- The plate under a rocking tray: it carries the tray and closes the top of a rubber bellows.
- Datum: centre of the top face; the tray lies flat on it, so nothing may stand proud.
- Tray: four M4 screws from above, at radius 50 mm on the x and y axes.
- Below, a steel bracket 46 mm wide in y reaches to x ±47, with M4 threads at x ±37, y ±16. Its screws must be reached from above with the tray off.
- Below, a clamp ring, 211 mm outside, has six M4 nuts at radius 95 mm, the first at 90°. It presses a rubber flange that seals at radii 87 and 103.5 mm.
- Torque passed to the bracket: 6.2 N m, reversing.
- Spills and 70% ethanol from above.
- Make 1,500 a year.

Everything here is about flatness and light moving mass, so the carrier is a plain disc of 5052-H32 aluminium, 211 mm across to match the ring and 6 mm thick. It weighs about 0.56 kg; steel would be nearly three times that.

Six millimetres takes full M4 threads for the tray and lets the ten other screws sit in 9 mm countersinks, flush under the tray. All screws go in from above, so the bellows can stay clamped when the disc is taken off its bracket.

Strength is ample. If only the 46 mm strip over the bracket worked, less two countersinks, the stress would be 6,200 / (28 x 6² / 6) = 37 N/mm².

The disc is laser-cut, then drilled, countersunk and tapped. The screw holes inside the seal need sealing screws, since they open into the bellows.

The part in OpenSCAD (millimetres):

```openscad
// Carrier. z = 0 is the underside; the brief's datum, the centre of the top face, is at z = CARRIER_T.

$fn = 96;

TRAY_SCREW_R = 50;
RING_D = 211;
RING_SCREW_R = 95;
RING_SCREWS = 6;
CARRIER_T = 6;
CARRIER_SCREWS = [for (x = [-37, 37], y = [-16, 16]) [x, y]];
M4 = 4.5;
SINK_D = 9;
RING_HOLES = [for (i = [0 : RING_SCREWS - 1])
    let (a = 90 + i * 360 / RING_SCREWS) RING_SCREW_R * [cos(a), sin(a)]];
TRAY_SCREWS = [for (a = [0 : 90 : 270]) TRAY_SCREW_R * [cos(a), sin(a)]];
eps = 0.01;

// Through hole with a 90 degree countersink at the top face
module countersunk_hole() {
    rotate_extrude()
        polygon([
            [0, -eps],
            [M4 / 2, -eps],
            [M4 / 2, CARRIER_T - (SINK_D - M4) / 2],
            [SINK_D / 2 + eps, CARRIER_T + eps],
            [0, CARRIER_T + eps]
        ]);
}

module carrier() {
    difference() {
        cylinder(d = RING_D, h = CARRIER_T, $fn = 360);
        for (p = concat(RING_HOLES, CARRIER_SCREWS))
            translate(p) countersunk_hole();
        for (p = TRAY_SCREWS)
            translate([p.x, p.y, -eps]) cylinder(r = 2, h = CARRIER_T + 2 * eps);
    }
}

carrier();
```
